- Joins the right half of a waist belt to the front buckle and sets the belt's length.
- Datum: the front tip of the belt half, which is 4 mm thick.
- Sewing room on the belt's outer face: the last 19 mm before the tip.
- Buckle bar: 3 mm diameter, 27 mm ahead of the tip, in an opening 39.5 mm wide.
- This side must let out by 100 mm, by hand. The spare end must not dangle.
- Pull: up to 150 N, with both hips pushing the same way.
- Sweat, rain, daily adjustment.
- One per product, 5,000 a year.

Webbing 38 mm wide fills the buckle's opening with 1.5 mm to spare. At 0.8 mm thick, 150 N is 150 / (38 × 0.8) = 5 MPa, very little for a woven strap, so the width is there for comfort and a straight pull.

The strap starts on the belt's outer face with 19 mm to sew through. It runs 46 mm from there to the bar, turns round it and comes back for 140 mm. Letting out 100 mm still leaves 40 mm past the bar.

The fold turns toward the wearer, and the returning end lies 4 mm further in, behind the belt, where the body holds it flat. By itself, that keeps the tail out of the way only until the strap is let out by (140 − 27) / 2 = 56 mm. Beyond that the end no longer reaches the belt: at 100 mm it stops 127 − 40 = 87 mm short of the tip, with only the strap to cover it. About 192 mm of webbing is cut to length on a die, and two tapes are sewn to it.

Hook-and-loop tape holds the belt's length. The strap only turns round a plain bar, and at 150 N and a friction of 0.3 the tail must still hold 150 / (1 + e^(0.3π)) = 42 N, which nothing else would grip. So the last 40 mm of the tail has hook tape, 38 mm wide, on the face toward the belt. Loop tape of the same width meets it on the same face of the strap, for the 133 mm from the belt's tip to the hook tape. The belt's designer is asked for the same loop tape on the belt's inner face, behind the strap, for 115 mm back from the tip: at the shortest setting the end lies 140 − 27 = 113 mm behind it. The tapes are polyester, which keeps most of its grip when wet.

At about 0.07 N/mm² in shear, 40 × 38 mm holds 106 N, and it keeps the end from dangling at every setting. The bar, or the step at the belt's tip, may keep 10 mm of the tape apart; the other 30 mm still hold 80 N, enough even for a bar without friction, which would leave 75 N to the tail. Webbing and tape are about 2 mm thick together, and pass through the 3 mm slot beside the buckle's bar. To change the length, the wearer opens the buckle and peels the end off.

The part in CadQuery (millimetres):

```python
"""Right waist strap, as worn at its shortest.

The origin is the middle of the belt's back, on its outer face: X runs to the wearer's right, Y up, Z away from the wearer.
The belt's front tip, the brief's datum, lies 440 mm along the strap's path, 19 mm after the strap begins.
"""

import math
import cadquery as cq

BELT_TAPER, BELT_T = 6, 4
BELT_FLATS, BELT_RADII = (58, 42), (102, 101)  # half the back, the side; rear and front corners
WEB_T_STRAP, WEBBING = 0.8, 38
TAILS = dict(waist=140)  # spare webbing beyond the buckle's bar; the belt's is tucked in behind its pad
WING = (250, 409)
BUCKLE = (64, 45, 8)


def walk(path, s):
    """The place at distance s along a path."""
    at, left = cq.Location(), s
    for k, (length, fan, roll) in enumerate(path):
        part = (left if k == len(path) - 1 else min(left, length)) / length
        radius = length / math.radians(roll or fan or 1)
        if roll:
            at = at * cq.Location((0, 0, -radius)) * cq.Location((0, 0, 0), (0, 1, 0), roll * part) * cq.Location((0, 0, radius))
        elif fan:
            at = at * cq.Location((0, radius, 0)) * cq.Location((0, 0, 0), (0, 0, 1), fan * part) * cq.Location((0, -radius, 0))
        else:
            at = at * cq.Location((length * part, 0, 0))
        left -= length
        if left <= 0:
            break
    return at


def corner(count, taper):
    """Fan of a flat and roll of a corner that close a hoop of count flats, which lean in by taper."""
    half, lean = math.pi / count, math.radians(taper)
    return 2 * math.degrees(math.atan(math.sin(lean) * math.tan(half))), 2 * math.degrees(math.asin(math.cos(lean) * math.sin(half)))


def span(path):
    return sum(step[0] for step in path)


def looped(path, rise, tail):
    """A strap's path: at its end it folds round a buckle's bar, and runs back for tail, rise above itself."""
    back = [(length + math.radians(roll) * rise, fan, -roll) for length, fan, roll in path[::-1]]
    count = next(k for k in range(len(back)) if span(back[:k + 1]) >= tail)
    share = (tail - span(back[:count])) / back[count][0]
    return [*path, (math.pi * abs(rise) / 2, 0, math.copysign(180, -rise)), *back[:count], tuple(v * share for v in back[count])]


def short_of(path, length):
    """The path without so much of its last step."""
    return [*path[:-1], tuple(v * (1 - length / path[-1][0]) for v in path[-1])]


def panel(path, first, last, low, high, thick, count=6):
    """A piece of webbing on a path, from first to last along it and from low to high across it."""
    bends = [span(path[:k + 1]) for k in range(len(path))]
    marks = [first, *(s for s in bends if first < s < last - 0.2), last]
    section = [(low, 0), (high, 0), (high, thick), (low, thick)]
    faces, ends = [], []
    for a, b in zip(marks, marks[1:]):
        places = [walk(path, a + (b - a) * k / count) for k in range(count + 1)]
        rings = [[cq.Vector(*(place * cq.Location((0, y, z))).toTuple()[0]) for y, z in section] for place in places]
        rails = [cq.Edge.makeSpline([ring[k] for ring in rings], parameters=list(range(count + 1))) for k in range(4)]
        faces += [cq.Face.makeRuledSurface(rails[k - 1], rails[k]) for k in range(4)]
        ends += [rings[0], rings[-1]]
    faces += [cq.Face.makeFromWires(cq.Wire.makePolygon(ends[k], close=True)) for k in (0, -1)]
    return cq.Workplane(obj=cq.Solid.makeSolid(cq.Shell.makeShell(faces)))


def belt_path(front):
    fan, roll = corner(4, BELT_TAPER)
    return [(BELT_FLATS[0], fan / 2, 0), (BELT_RADII[0] * math.radians(roll), 0, roll), (BELT_FLATS[1], fan, 0), (BELT_RADII[1] * math.radians(roll), 0, roll), (front, fan / 2, 0)]


NEAR, FAR = (walk(belt_path(n), span(belt_path(n))).toTuple()[0][0] for n in (10, 60))
BELT_FRONT = 10 + 50 * NEAR / (NEAR - FAR)  # half the front, which ends in the middle
BELT_PATH = belt_path(BELT_FRONT)
BUCKLE_BAR_X = BUCKLE[0] / 2 - 11
WAIST_STRAP = looped(short_of([(length + math.radians(roll) * BELT_T, fan, roll) for length, fan, roll in BELT_PATH], BUCKLE_BAR_X - 0.4), -BELT_T, TAILS["waist"])  # on the belt's outer face
WAIST_ROOT = WING[1] + 0.3 + sum(math.radians(roll) for length, fan, roll in BELT_PATH) * BELT_T
WAIST_Y = -4  # middle of the webbing

# Sewn to the face that meets bar and belt: hook tape on the last 40 mm of the tail, and loop tape from there to the belt's tip.
result = panel(WAIST_STRAP, WAIST_ROOT, span(WAIST_STRAP), WAIST_Y - WEBBING / 2, WAIST_Y + WEBBING / 2, WEB_T_STRAP)
```
